The cover of a swinging-bucket centrifuge rotor turns with it at 4,200 rpm and keeps chamber air off the buckets. Heights are from the rim of the bowl that it closes.
- The rim is 548 mm across outside, with a straight wall below it.
- Bottles sweep 79 mm about pivots at 158 mm radius, −47 mm; level buckets reach +15 mm out to 172 mm radius and +7 mm out to 247 mm.
- A knob of 2 N has a 22 mm neck through the centre; its shoulder sits at +50.5 mm and its circlip grips 2.2 mm below. The neck, 13 mm long, may sink onto a post at +35 mm.
- One hand lifts lid and knob with under 25 N. Nothing is turned or latched, yet the lid must stay down at speed and come free at rest.
- The chamber is 620 mm across.
- Yearly need: 400. Cleaning includes steam at 121 °C.

Staying down without a latch is left to the air. The lip hangs 21.5 mm down outside the bowl's rim with a 1.5 mm gap. Spin drives air out through it, the pressure inside falls, and the lid is held. At rest air leaks back. How firmly it holds has to be tested.

A 45° flank rests on the rim and centres the lid by itself. The top is nearly flat and rises 2 mm to a level pad for the knob, with a 22.2 mm hole for its neck. That height keeps clear of the bottles.

Spun 5052-H32, 2 mm thick, weighs about 1.6 kg, so lid and knob lift with some 18 N. Hoop stress at the lip is 2,680 × 122² = 40 MPa. Spinning asks for one thickness and round bends, 8 mm above the flank and 4 mm below it.

The model, in OpenSCAD:

```openscad
// Lid. Heights here are from the lip's lower edge, 21.5 mm below the bowl's rim.

$fn = 360;

SHEET = 2;
LID_R = 275.5;
LIP_H = 20;
LIP_BEND = 4;
TOP_R = 227.5;
TOP_H = 68;
TOP_BEND = 8;
LID_H = 70;  // the top rises a little to a flat pad under the knob
PAD_R = 20;
LID_HOLE = 22.2;

eps = 1;
BEND_STEPS = 12;

// The arc of radius r that rounds the corner b on the way from a down to c.
function bend(a, b, c, r) =
    let (
        start = atan2(b[1] - a[1], b[0] - a[0]),
        end = atan2(c[1] - b[1], c[0] - b[0]),
        middle = (start + end) / 2,
        centre = b - r / cos((start - end) / 2) * [-sin(middle), cos(middle)]
    )
    [for (i = [0 : BEND_STEPS])
        let (t = start + (end - start) * i / BEND_STEPS)
        centre + r * [-sin(t), cos(t)]];

// The space under the lid, from its axis to its lip.
module inside() {
    pad = [PAD_R, LID_H];
    top = [TOP_R, TOP_H];
    lip = [LID_R, LIP_H];
    polygon(concat(
        [[0, -SHEET - eps], [0, LID_H], pad],
        bend(pad, top, lip, TOP_BEND),
        bend(top, lip, [LID_R, 0], LIP_BEND),
        [[LID_R, -SHEET - eps]]
    ));
}

module lid() {
    rotate_extrude()
        intersection() {
            difference() {
                offset(r = SHEET) inside();
                inside();
            }
            // open the centre hole and trim the lip
            translate([LID_HOLE / 2, 0])
                square([LID_R + SHEET, LID_H + SHEET + eps]);
        }
}

lid();
```
